Seven brake-release buttons sit behind a 3 mm steel plate on a welding robot. A finger reaches them through seven 12 mm holes in one row at 15 mm pitch. Dust must not get in through those holes, yet each button must still be easy to feel and press.

Take the middle hole as datum, on the plate's flat inner face. Hexagon posts, 5.5 mm across flats, stand on that face at x = −55, 0 and 55, in two rows: 14 mm above the holes and 22 mm below. They carry a circuit board 10 mm off the plate. The buttons must lie sunk behind the plate, so nobody leans on one by accident. Spatter and warm, dirty air reach the outside. We need 1,000 a year.

One strip closes all seven holes from the inside. The plate then guards its glued rim against spatter and knocks, and the buttons stay sunk. Inside the holes the silicone lies bare, 3 mm deep, and a hot drop that flies straight in can still burn through it. Look for burns at each service, and renew a holed strip.

Silicone stretches easily and bears heat. At 0.3 mm it gives way under a fingertip inside a 12 mm hole and lets the button's click through.

The holes span 102 x 12 mm. The strip is 112 x 20 mm, which laps the plate by 5 mm at the ends and 4 mm above and below. More height would run it into the upper posts: their corners can come down to about 10.8 mm above the hole line, and the strip stops at 10. Corners of 4 mm radius keep it from peeling.

It is die-cut from self-adhesive sheet, so it needs no frame and no screws. But plain sheet has glue all over, which would lie bare in the seven holes, catch dust and stick to the finger. So the glue is left out in seven 13 mm circles at 15 mm pitch, one over each hole, and a strip laid up to 0.5 mm off still bares no glue. That leaves glue 4.5 mm wide at the ends, 3.5 mm above and below, and 2 mm between the circles. The circles are punched out of the glue film before it is laid on the silicone. The model below is of the silicone alone, so the drawing calls for them in words.

The part in build123d (millimetres):

```python
"""Button membrane. It closes the finger holes from inside, so that the buttons lie sunk."""

from build123d import *

# The glue, on the face at z = 0, is left out in seven 13 mm circles at 15 mm pitch, the middle one on the origin
MEMBRANE = (112, 20, 4)
MEMBRANE_T = 0.3
FLAT = Location()


def oblong(length, width, radius=0, at=(0, 0), turn=0):
    with BuildSketch() as sketch:
        with Locations(at):
            Rectangle(length, width, rotation=turn)
        if radius:
            fillet(sketch.vertices(), radius)
    return sketch.sketch


def pad(sketch, start, end, frame=FLAT, draft=0, edge=0, mode=Mode.ADD):
    """Extrudes a sketch from one level to another; it narrows by the draft, and its far edge is rounded."""
    with BuildPart() as prism:
        extrude(sketch, abs(end - start), dir=(0, 0, 1), taper=draft)
        if edge:
            fillet(prism.edges().group_by(Axis.Z)[-1], edge)
    add(frame * Pos(0, 0, start) * (prism.part if end > start else prism.part.mirror(Plane.XY)), mode=mode)


with BuildPart() as membrane:
    pad(oblong(*MEMBRANE), 0, MEMBRANE_T)

result = membrane.part
```
